A safety laser scanner watches the floor round a robot cell from the top of a pallet stop, a beam 50.8 mm wide. Design what carries it. Heights are from the beam's top, depths from its outer face.

- The scanner and its guard bolt to an upright face flush with the beam's outer face. Four M5 screws come from behind, on a pattern 96 mm wide and 70 mm high, centred 52 mm up. The guard's back plate reaches 18 mm below the beam's top, flat against its outer face.
- A plug and cable pass through at the pattern's centre; allow 24 mm.
- Two upright ears are already welded to the beam. Their outer faces are 117.9 mm apart. Each has two M5 threads, 29 mm in, at heights of 35 and 85 mm.
- On site the scan must tip up or down by a degree, and then stay put.
- People and pallets knock it, and it is wiped down wet.
- 80 a year.

The scanner wants a flat face and the ears want two cheeks, so the stand is a channel: one piece of 3.04 mm stainless 304, laser cut and folded twice. The cheeks stiffen the face against knocks, and the open back leaves room for a key and the plug.

It is 124.6 mm wide outside, which leaves 118.5 mm between the cheeks for ears that measure 117.9 mm. At 124 mm there would be no play for folds and welds, and a stand folded a little narrow wouldn't go on. The screws draw the 0.3 mm a side shut. The cheeks run 44 mm back, within the beam's width. The stand is 120 mm high and rests on the beam.

The face has four 5.5 mm holes and one of 24 mm for the cable.

Levelling sets the holes in the cheeks. Round 6.6 mm holes would give each M5 screw 0.8 mm of play each way. With the stand resting on the beam, that tips the scan up by 1.5°, but down by only 0.4°: the guard's lower edge then bears on the beam, 103 mm below the upper screws, and 1° takes 1.8 mm of play there. So the cheeks have slots 7 mm high and 11 mm long, with a 15 mm washer under each screw head. They give 3 mm in and out, which leaves about 1 mm for folds and welds. The screws are M5 x 10, which reach 5.8 mm past a 1.2 mm washer and the cheek. Tightening the four screws holds it.

The part in FreeCAD (millimetres):

```python
"""Scanner stand. x = 0 is the beam's outer face, and z = 0 lies 18 mm below the beam's top."""

import FreeCAD as App
import Part
from FreeCAD import Vector

CLEAR = {2.5: 2.9, 3: 3.4, 4: 4.5, 5: 5.5, 6: 6.6, 8: 9, 10: 11}  # ISO 273 medium
STOUT = 3.04
DECK_Z = 180
SCANNER_H = 140
SCANNER_SCREWS = (96, 70)
SCANNER_ZS = (190, 162)
STAND_W = 124.6  # 0.3 of play a side over the ears
STAND_DEEP = 44
STAND_H = 120
CHEEK_SLOT = (11, 7)  # length in and out, and height: their play levels the scan


def corners(a, b, x=0, y=0):
    return [(x + i * a / 2, y + j * b / 2) for i, j in ((-1, -1), (1, -1), (1, 1), (-1, 1))]


def holes(points, d, depth):
    return [Part.makeCylinder(d / 2, depth, Vector(0, y, z), Vector(-1, 0, 0)) for y, z in points]


def rounded_box(front, width, radius):
    """Block from the stand's open back to x = front, with its two upright front edges rounded."""
    box = Part.makeBox(STAND_DEEP + front, width, STAND_H, Vector(-STAND_DEEP, -width / 2, DECK_Z - SCANNER_ZS[1]))
    edges = [e for e in box.Edges if abs(e.CenterOfMass.x - front) < 1e-4 and e.BoundBox.ZLength > STAND_H / 2]
    return box.makeFillet(radius, edges)


def slot(length, height, x, y, z, depth):
    """Slot along x, cut from y towards +y."""
    r = height / 2
    a = length / 2 - r
    p1, p2 = Vector(x - a, y, z - r), Vector(x + a, y, z - r)
    p3, p4 = Vector(x + a, y, z + r), Vector(x - a, y, z + r)
    wire = Part.Wire([
        Part.LineSegment(p1, p2).toShape(),
        Part.Arc(p2, Vector(x + a + r, y, z), p3).toShape(),
        Part.LineSegment(p3, p4).toShape(),
        Part.Arc(p4, Vector(x - a - r, y, z), p1).toShape(),
    ])
    return Part.Face(wire).extrude(Vector(0, depth, 0))


SCANNER_HOLES, SCANNER_LEAD = corners(*SCANNER_SCREWS, 0, SCANNER_H / 2), [(0, SCANNER_H / 2)]
EAR_L, STAND_SCREWS = 30, [(0, -25), (0, 25)]

stand = rounded_box(0, STAND_W, 4 + STOUT).cut(rounded_box(-STOUT, STAND_W - 2 * STOUT, 4))

cutters = holes(SCANNER_HOLES, CLEAR[5], STOUT)
cutters += holes(SCANNER_LEAD, 24, STOUT)
# each slot runs through both cheeks
for x, z in STAND_SCREWS:
    cutters.append(slot(*CHEEK_SLOT, EAR_L / 2 - STAND_DEEP + x, -STAND_W / 2,
                        DECK_Z - SCANNER_ZS[1] + STAND_H / 2 + z, STAND_W))
for cutter in cutters:
    stand = stand.cut(cutter)

result = stand
Part.show(result)
```
